A tether pulls our drone through a swinging steel bow. Design its pivot bracket for the left leg, 60 a year.

Datum: the leg's axis where a level M3 screw crosses it along x. x points outboard, y aft, z up. The leg is a 16 mm tube whose foot splays 11° outboard. The pivot runs along x at y = 28, z = −17, on a shoulder screw 4 mm thick, with its head's face at x = −11 and its nut's washer at x = 14. The bow's flat end, 2 thick and 9.8 wide, turns on it at x = −9.7, reaching 13 mm from the pivot toward the bow and 5 mm the other way. It must swing from level aft, through hanging, to level forward, and stop there.

A torsion spring, 12.8 mm inside and 15.6 long, sits round the pivot; its fixed leg pushes up 8 mm above the axis and 14 mm forward. Load: 30 N at the bow. A turning camera comes within 18 mm inboard of the datum. Also hold the 5 mm tether tail. Outdoors, wet.

Sleeve, pivot, spring seat, stops and cable clip in one piece would take much milling, so I sinter it in PA12.

The sleeve is 23 × 24 × 18 mm with a 16.3 mm bore at the leg's 11°. A 5 mm cheek reaches aft from it, outboard of the spring, and carries an 11 mm boss that points inboard. The boss is the spring's arbor and also supports the pivot screw. The bow pulls 18.7 mm from the cheek: 30 × 18.7 = 0.56 N m, or 4.4 MPa at the boss's root, a tenth of the nylon's strength.

A 4 mm roof joins cheek and sleeve. The spring's leg pushes up against it, and two 3 mm stops hang from it, 10.5 mm fore and aft of the pivot. They end 4.9 mm above the axis, half the bow's width, so the bow rests level at both ends. The clip on the roof's tail opens 4.2 mm wide and snaps over the 5 mm cable.

The model, in CadQuery:

```python
"""Bail lug. Sleeve on the +x leg, with a cheek that reaches aft to the camera's tilt axis and carries the bail's pivot there. The origin is on the leg's axis.."""

import math
import cadquery as cq

M3_CLEAR = 3.4
SKID_X = 106
FOOT_D = 19
SKID_Z = FOOT_D / 2
SPLAY = 11
LEG_Y = -10
LEG_D = 16
PRINT_FIT = 0.3
BAIL_D = 5
BAIL_PIN_L = 25
BAIL_HOLE = 4.2
BAIL_PLAY = 0.3
BAIL_FLAT_T = 0.4 * BAIL_D
BAIL_FLAT_W = 1.96 * BAIL_D
BAIL_SIDE_R = 41
BAIL_SIDE = 50
BAIL_R = 93
BAIL_X = BAIL_SIDE_R + (BAIL_R - BAIL_SIDE_R) * math.cos(math.radians(BAIL_SIDE))
BAIL_LUG_Z, BAIL_LUG, BAIL_STOP = 122, (23, 24, 18), (3, 10.5)  # the lug's sleeve on the leg: height; size. Its stops: length, and place from the pivot
BAIL_LEG_X = SKID_X - (BAIL_LUG_Z - SKID_Z) * math.tan(math.radians(SPLAY))
BAIL_BOSS_D, BAIL_CHEEK, BAIL_ROOF = 11, (5, 18), 4  # the spring's arbor; thickness and width of the cheek that carries it; the roof over both
BAIL_HEAD_X, BAIL_BOSS_X = BAIL_X - BAIL_FLAT_T / 2 - BAIL_PLAY, BAIL_X + BAIL_FLAT_T / 2 + BAIL_PLAY
TAIL_D = 5
PAN_Y, TILT_Z = 18, 105


def tail_clip():
    """Section of a clip for the tether's tail; it stands on y = 0 and opens toward +y."""
    outside = TAIL_D + 2.4
    return (
        cq.Sketch()
        .push([(0, outside / 4)])
        .rect(outside, outside / 2)
        .reset()
        .push([(0, outside / 2)])
        .circle(outside / 2)
        .circle(TAIL_D / 2, mode="s")
        .reset()
        .push([(0, outside)])
        .rect(TAIL_D - 0.8, outside, mode="s")
        .reset()
        .clean()
    )


(width, length, height), (thick, wide) = BAIL_LUG, BAIL_CHEEK
y, z, floor = PAN_Y - LEG_Y, TILT_Z - BAIL_LUG_Z, -height / 2
inner, seat, outer, tip = BAIL_HEAD_X - BAIL_LEG_X, BAIL_BOSS_X - BAIL_LEG_X, BAIL_HEAD_X + BAIL_PIN_L - BAIL_LEG_X, y + BAIL_STOP[1] + BAIL_STOP[0] / 2

sleeve = cq.Workplane("XY").box(width, length, height).edges("|Z").fillet(2.5)

roof = cq.Workplane("XY", origin=(inner, length / 4, floor)).box(
    outer - inner, tip - length / 4, BAIL_ROOF, centered=False
)

cheek = (
    cq.Workplane("YZ")
    .workplane(offset=outer)
    .polyline([
        (length / 4, -floor),
        (length / 4, floor),
        (length / 2, floor),
        (y - wide / 2, z - wide / 2),
        (tip, z - wide / 2),
        (tip, floor + BAIL_ROOF),
        (length / 2, -floor),
    ])
    .close()
    .extrude(-thick)
    .edges("|X")
    .edges("<Z")
    .fillet(6)
)

boss = (
    cq.Workplane("YZ")
    .workplane(offset=seat)
    .center(y, z)
    .circle(BAIL_BOSS_D / 2)
    .extrude(outer - seat)
)

# stops: the bail lies level at each end of its swing
stops = (
    cq.Workplane("YZ")
    .workplane(offset=inner)
    .pushPoints([(y + side * BAIL_STOP[1], (floor + z + BAIL_FLAT_W / 2) / 2) for side in (1, -1)])
    .rect(BAIL_STOP[0], floor - z - BAIL_FLAT_W / 2)
    .extrude(seat - inner)
)

# clip for the tether's tail
clip = cq.Workplane("XY", origin=(0, tip, floor)).placeSketch(tail_clip()).extrude(BAIL_ROOF)

leg = (
    cq.Workplane("XY")
    .circle((LEG_D + PRINT_FIT) / 2)
    .extrude(3 * height / 2, both=True)
    .rotate((0, 0, 0), (0, 1, 0), -SPLAY)
)

holes = (
    cq.Workplane("YZ")
    .circle(M3_CLEAR / 2)
    .moveTo(y, z)
    .circle(BAIL_HOLE / 2)
    .extrude(width, both=True)
)

result = (
    sleeve.union(roof)
    .union(cheek)
    .union(boss)
    .union(stops)
    .union(clip)
    .cut(leg)
    .cut(holes)
)
```
